- End cap of a carriage that runs over a steel dust strip at up to 5 m/s. It closes the carriage's end and carries the roller that lays the strip down again.
- Datum: the table's end face, its underside and the centreline.
- Table: 64 wide, 20 high, with a channel 43 wide. The wall away from the motor is 10.5 thick and has two M3 clearance holes, 4.5 and 11.5 inside the end, 13.05 up, counterbored 3.5 deep for screws 16 long.
- A cover panel lies in the channel, its underside 16.7 up; the cap must hold it in.
- Roller: a sleeve 9 in diameter and 42.5 long on a 4 mm pin, 56 long. Its axis is 10 out and 3.95 up.
- The strip, 40 wide, lies with its top 1.15 below the underside as far in as 13 outside the table, and from there rises to 4 up at 16 inside.
- Room: 28 outward, nothing above the table. The motor's side can't be reached.
- 200 a year.

A strip that flutters may brush this part, so it is acetal, milled in one piece.

The body is 20 mm long and as wide as the table. Its top lies 0.2 mm below the table's, so a tool plate can pass over it. The upper outer edge is rounded 6 mm.

Underneath, a room as wide as the channel holds the sleeve, with 1 mm over it and a 3 mm wall in front. The pin goes in from the side away from the motor, through one side wall and 3.5 mm into the other. That hole is blind, so the motor's side stays closed. At 3.9 mm it grips the 4 mm pin.

A tongue reaches 16 mm into the channel, above the rising strip and just below the cover panel, whose end the body blocks. Two M3 screws through the table's wall bite 9 mm into it. The tongue is 0.5 mm narrower than the channel and set against that wall, so the screws don't pull the cap sideways.

The model, in FreeCAD:

```python
"""Near carriage cap. x = 0 is the table's end face, with +x outward; the table's underside is at z = 65, and the motor's side is +y."""

import math
import FreeCAD as App
import Part
from FreeCAD import Vector

HEIGHT = 64
EDGE = 1
TABLE_L, TABLE_W, TABLE_Z, TABLE_TOP, CHANNEL_W = 128, 64, 65, 85, 43
PANEL_Z = 81.7
CAP_L, CAP_R, CAP_TOP = 20, 6, TABLE_TOP - 0.2
CAP_TONGUE, CAP_TONGUE_W, CAP_ROOF, CAP_WALL = 16, CHANNEL_W - 0.5, 74.5, 3
CAP_TONGUE_Y = (CHANNEL_W - CAP_TONGUE_W) / 2  # the tongue lies on the leg that it is screwed to
TONGUE_TOP = PANEL_Z - 0.1
STRIP_T = 0.15
STRIP_Z = HEIGHT - 0.3
SLEEVE_D, SLEEVE_X, SLEEVE_GAP = 9, 74, 0.6  # SLEEVE_X is from the table's middle, SLEEVE_GAP from the flat strip up to the sleeve
PIN_D = 4
PIN_TIP = 25
SLEEVE_Z = STRIP_Z + STRIP_T + SLEEVE_GAP + SLEEVE_D / 2
THREAD_PITCH = {3: 0.5, 4: 0.7, 5: 0.8}
DRILL_POINT = 140

CAP_BOLTS = [(x, (CAP_ROOF + TONGUE_TOP) / 2) for x in (-11.5, -4.5)]


def drill(piece, at, way, d, depth, thread=0):
    """Cuts a hole in the piece; with a length of thread, d is the thread's size."""
    r = (d - THREAD_PITCH[d] if thread else d) / 2
    piece = piece.cut(Part.makeCylinder(r, depth, at, way))
    if thread:
        piece = piece.cut(Part.makeCylinder(d / 2, thread, at, way))
    point = Part.makeCone(r, 0, r / math.tan(math.radians(DRILL_POINT / 2)), at + way * depth, way)
    return piece.cut(point)


def upright(edge):
    """Whether an edge is parallel to z."""
    box = edge.BoundBox
    return box.ZLength > 1 and box.XLength < 0.01 and box.YLength < 0.01


side = -1

cap = Part.makeBox(CAP_L, TABLE_W, CAP_TOP - TABLE_Z, Vector(0, -TABLE_W / 2, TABLE_Z))
cap = cap.makeFillet(CAP_R, [e for e in cap.Edges if e.CenterOfMass.x > CAP_L - 0.01 and e.CenterOfMass.z > CAP_TOP - 0.01])
cap = cap.makeChamfer(EDGE, [
    e for e in cap.Edges
    if abs(e.CenterOfMass.y) > TABLE_W / 2 - 0.01 and e.CenterOfMass.x > 1 and e.CenterOfMass.z > TABLE_Z + 1
])

# The tongue that enters the table's channel, and the room for the sleeve
tongue = Part.makeBox(
    CAP_TONGUE, CAP_TONGUE_W, TONGUE_TOP - CAP_ROOF,
    Vector(-CAP_TONGUE, side * CAP_TONGUE_Y - CAP_TONGUE_W / 2, CAP_ROOF),
)
tongue = tongue.makeChamfer(EDGE, [e for e in tongue.Edges if upright(e) and e.CenterOfMass.x < -CAP_TONGUE + 0.01])
cap = cap.fuse(tongue).removeSplitter()

room = Part.makeBox(
    2 * (CAP_L - CAP_WALL), CHANNEL_W, CAP_ROOF - TABLE_Z,
    Vector(-(CAP_L - CAP_WALL), -CHANNEL_W / 2, TABLE_Z),
)
room = room.makeFillet(3.5, [e for e in room.Edges if upright(e)])
cap = cap.cut(room).removeSplitter()

way = Vector(0, -side, 0)
for x, z in CAP_BOLTS:
    cap = drill(cap, Vector(x, side * CHANNEL_W / 2, z), way, 3, 12, thread=10)
cap = drill(cap, Vector(SLEEVE_X - TABLE_L / 2, side * TABLE_W / 2, SLEEVE_Z), way, PIN_D - 0.1, TABLE_W / 2 + PIN_TIP)

result = cap.removeSplitter()
Part.show(result)
```
